A worm gearbox with a hollow output tilts a mast. It bolts to an upright plate that also holds the bush of the mast's shaft. If the two are out of line, the shaft binds. The piece between them is yours.

Datum: shaft axis, at the upright's outer face.
- Bush: 20 outside, standing 3 out of the upright.
- Gearbox: a recess 58 across and 2 deep, with a shaft seal of 46 inside it; four M6 threads on a 75 circle at 45°.
- The upright has matching 6.6 holes.
- The end of an M8 stop screw stands 4 out of the upright, 26.5 from the axis and 29° forward of straight up.

The gearbox reacts up to 40 N m. Sea water; 12 a year.

Alignment is the job, so the two surfaces that centre the gearbox on the bush are turned in one chucking: a 20 bore that fits over the bush, and a 57.97 spigot that enters the gearbox's recess. The spigot is 1.8 long in a recess of 2, so the flat faces meet first. Inside, it is open to 46 and leaves the seal free. The flat faces set the gearbox's angle, so the one round the spigot is turned in the same chucking, and the back is then faced parallel to it within 0.02.

The body is 6 thick. That covers the 3 of bush and the 4 of stop screw, which gets a 9 mm hole right through.

The screws are outside the spigot, so after turning I mill the body to a 70 square with 8 corners. Four 6.6 holes let the gearbox's screws pass. At 40 N m, each carries 40 / (4 × 0.0375) = 267 N. I use 6061-T6, anodised against the sea water.

The model, in build123d:

```python
"""Gearbox spacer. Its bore takes the end of the pivot bush, and its spigot, below z = 0, pilots in the gearbox's output flange.
z = 0 is the gearbox's face; the datum, the upright's outer face, lies at z = 6. y points up, and forward is -x."""

import math
from build123d import *

CLEAR = {3: 3.4, 4: 4.5, 5: 5.5, 6: 6.6, 8: 9}
PILOT_PLAY = 0.03
PIVOT_BUSH_D = 20
BOX_PCD = 75
BOX_SPACER_T = 6
BOX_RECESS = 58
BOX_RECESS_DEEP = 2
BOX_SEAL_D = 46
COLLAR_D = 39
DOG_ANGLE = 30
STOP_HEAD = 13
STOP_SEAT = 7
STOP_R = COLLAR_D / 2 + STOP_SEAT
STOP_ANGLE = 90 + DOG_ANGLE - math.degrees((STOP_SEAT - STOP_HEAD / 2) / STOP_R)
XP = (1, 0, 0)
ZP = (0, 0, 1)
DOWN = (Align.CENTER, Align.CENTER, Align.MAX)


def on(point, way=ZP, turn=0):
    """A place whose z points that way; on a level way its y points up, before it is turned."""
    across = Vector(XP) if abs(way[2]) > 0.999 else Vector(ZP).cross(Vector(way))
    return Plane(point, across, way).location * Rot(0, 0, turn)


def polar(r, angle):
    return r * math.cos(math.radians(angle)), r * math.sin(math.radians(angle))


def spaced(count, start=0):
    return [start + 360 * k / count for k in range(count)]


def circle_of(pcd, angles, z=0, way=ZP):
    return [on((*polar(pcd / 2, a), z), way) for a in angles]


def outline(*points, plane=Plane.XY):
    """A closed outline; a third number rounds that corner."""
    flat = [p[:2] for p in points]
    area = sum(a[0] * b[1] - a[1] * b[0] for a, b in zip(flat, flat[1:] + flat[:1]))
    with BuildSketch(plane) as sketch:
        Polygon(*(flat if area > 0 else flat[::-1]), align=None)
        for x, y, r in (p for p in points if len(p) > 2):
            fillet(sketch.vertices().sort_by_distance((x, y, 0))[0], r)
    return sketch.sketch


def turned(*points, mode=Mode.ADD):
    """Revolves (radius, z) about z; a third number chamfers that corner."""
    corners = []
    for before, p, after in zip(points[-1:] + points[:-1], points, points[1:] + points[:1]):
        if len(p) == 2:
            corners.append(p)
            continue
        for q in (before, after):
            share = p[2] / math.dist(p[:2], q[:2])
            corners.append((p[0] + (q[0] - p[0]) * share, p[1] + (q[1] - p[1]) * share))
    revolve(outline(*corners, plane=Plane.XZ), Axis.Z, mode=mode)


def drilled(d, depth, places):
    with Locations(*places):
        Cylinder(d / 2, depth, align=DOWN, mode=Mode.SUBTRACT)


def led_in(d, low, high, lead=0.5):
    """A bore along z, chamfered at both mouths."""
    turned((0, low), (d / 2 + lead, low), (d / 2, low + lead), (d / 2, high - lead), (d / 2 + lead, high), (0, high), mode=Mode.SUBTRACT)


pilot, inner, end = (BOX_RECESS - PILOT_PLAY) / 2, BOX_SEAL_D / 2, 0.2 - BOX_RECESS_DEEP
with BuildPart() as part:
    with BuildSketch():
        RectangleRounded(70, 70, 8)
    extrude(amount=BOX_SPACER_T)
    turned((inner, 0), (pilot, 0), (pilot, end, 0.4), (inner, end, 0.4))
    led_in(PIVOT_BUSH_D, 0, BOX_SPACER_T)
    drilled(CLEAR[8], BOX_SPACER_T - end, circle_of(2 * STOP_R, [STOP_ANGLE], BOX_SPACER_T))
    drilled(CLEAR[6], BOX_SPACER_T, circle_of(BOX_PCD, spaced(4, 45), BOX_SPACER_T))

result = part.part
```
